The beaker platform in our sonicator rides on a scissor jack, and this screw drives it. Turned by a knob, it pulls a brass nut bar towards a thrust bar at the jack's front, and it must hold the load when the knob is let go.

The datum is the thrust bar's front face. The bar is 12 mm thick with a 6.1 mm hole, and slides on from the screw's rear end. An E clip of size 4, 0.7 mm thick, follows it with 0.2 mm of play. In front, a 48 mm long sleeve with a 6.1 mm bore takes the pull; a 2 mm pin crosses knob, sleeve and screw 41 mm ahead of the datum. The knob closes the sleeve's front end.

The nut is 14 mm long, M6 × 1, and its middle travels from 40 to 89.9 mm behind the datum. A knob forced at 1 N m pulls about 800 N. Expect spills and ethanol. Yearly need: 1,500.

I keep the screw at 6 mm from its front end to the end of the thread, so the thrust bar slides over the thread and the rod needs little turning. It is 303 stainless, which cuts freely and, passivated, stands the wet chamber. Against a brass nut it won't seize.

The M6 × 1 thread climbs at only 1 / (π × 5.35), or 3.4 degrees. At a friction of 0.15 it can't run back, so the platform stays up without a brake.

The thread runs from 30 to 95 mm behind the datum. At the top of the lift the nut stops 3 mm short of its end; at the bottom about 12 of the nut's 14 mm are engaged. A 4 mm point beyond the thread finds the nut's hole at assembly.

The weakest section is the clip groove, 4 mm at its root: 800 N / 12.6 mm² = 64 MPa of tension, and 1 N m adds at most 80 MPa of shear. 303 stands both together. A 2 mm cross hole takes the knob's pin.

The model, in CadQuery:

```python
"""Lead screw."""

import cadquery as cq

BAR_FLATS = (12, 0, 14)
SCREW_D = 6
SCREW_L = 99
SCREW_POINT = 4
CLIP_D = 4
CLIP_T = 0.7
CLIP_Z = -BAR_FLATS[0] - 0.2 - CLIP_T
CLIP_GROOVE = (CLIP_D, CLIP_Z, CLIP_Z + CLIP_T + 0.05)
STEM_L = 48
CROSS_PIN = 2
CROSS_PIN_Z = 41


def barrel(d, z0, z1):
    return cq.Workplane("XY", origin=(0, 0, z0)).circle(d / 2).extrude(z1 - z0)


def groove(d, root, z0, z1):
    return (
        cq.Workplane("XY", origin=(0, 0, z0))
        .circle((d + 1) / 2)
        .circle(root / 2)
        .extrude(z1 - z0)
    )


def cross_hole(z, d=CROSS_PIN):
    return cq.Workplane("XZ", origin=(0, 0, z)).circle(d / 2).extrude(SCREW_D, both=True)


result = (
    barrel(SCREW_D, SCREW_POINT - SCREW_L, STEM_L)
    .faces("<Z or >Z")
    .edges()
    .chamfer(0.6)
    .union(barrel(SCREW_D - 2, -SCREW_L, 0))
    .cut(groove(SCREW_D, *CLIP_GROOVE))
    .cut(cross_hole(CROSS_PIN_Z))
)
```
